- The head of a small humanoid: it carries camera and compass and tilts 30° up and 80° down. Datum: tilt axis, middle of the head.
- Left: servo horn, face at 23 mm, 22 mm across, four M2 threads on a 16 mm circle. Its M3 centre screw goes in once the head is on; the screw's head, 5.5 mm across and 3 mm high, bears on the horn's face. Right: a bush with a 7 mm press spigot, shoulder at 23 mm.
- Camera board: M2 screws 28 mm apart, 48 mm up. Its lens is 14 mm across and ends 21.5 mm ahead; a 15 mm lock ring behind the lens's front must be reached for focusing.
- Compass board: M2 screws 28 mm apart, 31 mm up.
- The neck's base is 18.5 mm below the axis and reaches 12 mm ahead.
- Falls on the face are likely. The electronics weigh only 12 g.
- 12 needed a year.

With so little to carry, 1.5 mm aluminium 5052-H32 is enough. One laser-cut blank is folded twice into a face and two cheeks, and the pivots are reamed in line.

The face lies 22 mm ahead, so the lens sits 0.5 mm behind its surface and a flat floor meets the screw heads and the plate first. The opening is 20 mm, which leaves 2.5 mm round the lock ring for a tool.

The face starts 23 mm above the axis. If it ran down to the axis, its lower edge would swing to 22 sin 80° = 21.7 mm below it with the head fully down, and strike the neck's base at 18.5 mm. As cut, the edge passes 26 mm ahead, clear of that base.

The camera's screw holes are short slots, so the lens can be centred sideways. Two windows lie in front of the compass board, and the right cheek has one more M2 hole.

The model, in OpenSCAD:

```openscad
// Camera plate. From the tilt axis.

$fn = 96;
eps = 0.01;

thin = 1.5;
through = 150;
m2_hole = 2.2;
horn_circle = 16;
horn_face = 23;
pivot_hole = 7;
fork_half = horn_face + thin;
face_y = 22;
face_low = 23;
face_top = 67;
head_back = 11;
lens_z = 48;
lens_hole = 20;
compass_z = 31;
module_holes = 28;
compass_windows = [[-9, 9, 25.5, 31, 1], [-9, 9, 32.5, 35, 1]];
cheek_screw_at = [0, 27];

edge = 2 * thin + 1 - face_y;

module box(x0, x1, y0, y1, radius) {
    translate([x0 + radius, y0 + radius])
        offset(r = radius)
            square([x1 - x0 - 2 * radius, y1 - y0 - 2 * radius]);
}

// A block with its two front corners rounded.
module bend(half, front, back, radius) {
    hull() {
        for (side = [-1, 1])
            translate([side * (half - radius), front + radius]) circle(radius);
        translate([-half, 0]) square([2 * half, back]);
    }
}

// The section of the folded sheet.
module strip() {
    difference() {
        bend(fork_half, -face_y, 20, 2 * thin);
        bend(horn_face, thin - face_y, 20 + eps, thin);
    }
}

// The outline from the side, in y and z.
module outline() {
    hull() {
        circle(head_back);
        translate([head_back - 3, face_top - 3]) circle(3);
        translate([edge, face_low]) square([-edge, face_top - face_low]);
    }
    translate([-face_y - eps, face_low])
        square([face_y + eps, face_top - face_low]);
}

module slot(a, b, width) {
    hull()
        for (p = [a, b])
            translate(p) circle(d = width);
}

// For sketches in y and z that grow toward +x.
module at_x(x) {
    translate([x, 0, 0]) rotate([90, 0, 90]) children();
}

// For sketches in x and z that grow toward -y.
module at_y(y) {
    translate([0, y, 0]) rotate([90, 0, 0]) children();
}

module cut() {
    linear_extrude(2 * through, center = true) children();
}

difference() {
    intersection() {
        translate([0, 0, -20]) linear_extrude(face_top + 20 + eps) strip();
        at_x(0) cut() outline();
    }

    at_x(0) cut() circle(d = pivot_hole);

    at_x(horn_face - eps)
        linear_extrude(thin + 2 * eps)
            for (k = [0:3])
                rotate(90 * k) translate([horn_circle / 2, 0]) circle(d = m2_hole);

    at_y(0) cut() translate([0, lens_z]) circle(d = lens_hole);

    at_x(-fork_half - eps)
        linear_extrude(thin + 2 * eps)
            translate(cheek_screw_at) circle(d = m2_hole);

    for (w = compass_windows)
        at_y(0) cut() box(w[0], w[1], w[2], w[3], w[4]);

    for (side = [-1, 1]) {
        x = side * module_holes / 2;
        at_y(0) cut() slot([x - 1.2, lens_z], [x + 1.2, lens_z], m2_hole);
        at_y(0) cut() translate([x, compass_z]) circle(d = m2_hole);
    }
}
```
